- Holds one starter battery down in its tray on a generator set. Each set has two batteries, so 800 are needed a year.
- Datum: the tray's floor under the battery's middle; x along the battery, y across, z up.
- Battery: 330 × 172 × 220 mm high, 26 kg, with a plastic case. Its edges are rounded to 5 mm.
- On its top, vent caps 5 mm high start at x ±35. The terminals are at x ±125.
- The tray has a lip along each long side, with its top at z 60. Upright M8 bolts pass through the lips at x 0, y ±107.25.
- Worst load: a jolt on the lorry. I allow 3 g upward, 26 × 9.81 × 3 = 765 N.
- Surroundings: warm, with some acid mist.
- Fitters take it off to change a battery.

A flat bar across the battery's middle, pulled down by two long bolts, is all that this needs. It is laser-cut from S235 and powder coated against acid mist.

- The bar is 40 mm wide, so it passes between the vent caps with 15 mm free on each side.
- It is 244.5 mm long. The two 9 mm holes stand over those in the tray's lips, with 15 mm from their centres to the ends.
- The thickness follows from the jolt. If all 765 N pushed at the middle of the 214.5 mm between the bolts, the bar would see 765 × 214.5 / 4 / (40 × 6² / 6) = 171 MPa. S235 yields at 235 MPa. A 5 mm bar would reach 246 MPa and stay bent.
- The bolts must be tightened gently, to 2 N m each. They stand 21.25 mm outside the battery's sides, and 26.25 mm outside the flat of its top, on which the bar bears. So the bar yields when each pulls 235 × 240 / 26.25 = 2150 N. The usual 25 N m for an M8 gives about 25 / (0.2 × 0.008) = 15,600 N, which would bend the bar and could crush the plastic case. At 2 N m each bolt pulls about 1250 N. The bar then sees 1250 × 26.25 / 240 = 137 MPa, and the two bolts hold the battery down with 2500 N against the jolt's 765 N.
- The corners are rounded to 8 mm.

The part in build123d (millimetres):

```python
"""Battery clamp."""

from build123d import *

def about(middle, size):
    return middle - size / 2, middle + size / 2


def grid(us, vs):
    return [(u, v) for u in us for v in vs]


X, Y, Z = Vector(1, 0, 0), Vector(0, 1, 0), Vector(0, 0, 1)
CLEAR = {4: 4.5, 4.8: 5.5, 5: 5.5, 6: 6.6, 6.3: 7, 8: 9, 10: 11, 12: 13.5, 16: 17.5, 20: 22}
SKID_T = 6
BATTERY = (330, 172, 220)
TRAY_LIP = 36
CUT = Mode.SUBTRACT


def oblong(us, vs, radius=0):
    return [(us[0], vs[0], radius), (us[1], vs[0], radius), (us[1], vs[1], radius), (us[0], vs[1], radius)]


def across(axis, at=0):
    """The sketch plane square to an axis. Its points are (y, z) for X, (x, z) for Y and (x, y) for Z."""
    return Plane.YZ.offset(at) if axis == X else Plane.XZ.offset(-at) if axis == Y else Plane.XY.offset(at)


def outline(corners):
    """A polygon; a third number rounds that corner."""
    with BuildSketch() as sketch:
        Polygon(*[corner[:2] for corner in corners], align=None)
        for u, v, radius in (corner for corner in corners if len(corner) > 2 and corner[2]):
            fillet(sketch.vertices().sort_by_distance((u, v, 0))[0], radius)
    return sketch.sketch


def prism(axis, span, corners, mode=Mode.ADD, spots=((0, 0),)):
    section = outline(corners).face()
    extrude([across(axis, span[0]) * Pos(*spot) * section for spot in spots], amount=span[1] - span[0], dir=axis, mode=mode)


def block(xs, ys, zs, radius=0, mode=Mode.ADD):
    prism(Z, zs, oblong(xs, ys, radius), mode)


def seat(point, way):
    """Where a head bears; its z points out of the work."""
    return Plane(point, z_dir=way).location


def seats(way, at, spots):
    axis = Vector(*map(abs, way))
    return [seat(across(axis, at).from_local_coords(spot), way) for spot in spots]


def drill(spots, diameter, depth=8, point=False):
    """Holes from their seats down; a blind one ends in the drill's point."""
    radius = diameter / 2
    section = Plane.XZ * outline([(0, 0), (radius, 0), (radius, -depth), (0, -depth - 0.6 * radius * point)]).face()
    bit = Solid.revolve(section, 360, Axis.Z)
    add([spot * bit for spot in spots], mode=CUT)


TRAY_HALF = BATTERY[1] / 2 + 0.25
CLAMP_BOLTS = seats(Z, BATTERY[2] + SKID_T, grid([0], about(0, 2 * TRAY_HALF + 42)))

with BuildPart() as clamp:
    block(about(0, 40), about(0, 2 * (TRAY_HALF + TRAY_LIP)), (BATTERY[2], BATTERY[2] + SKID_T), 8)
    drill(CLAMP_BOLTS, CLEAR[8])

result = clamp.part
```
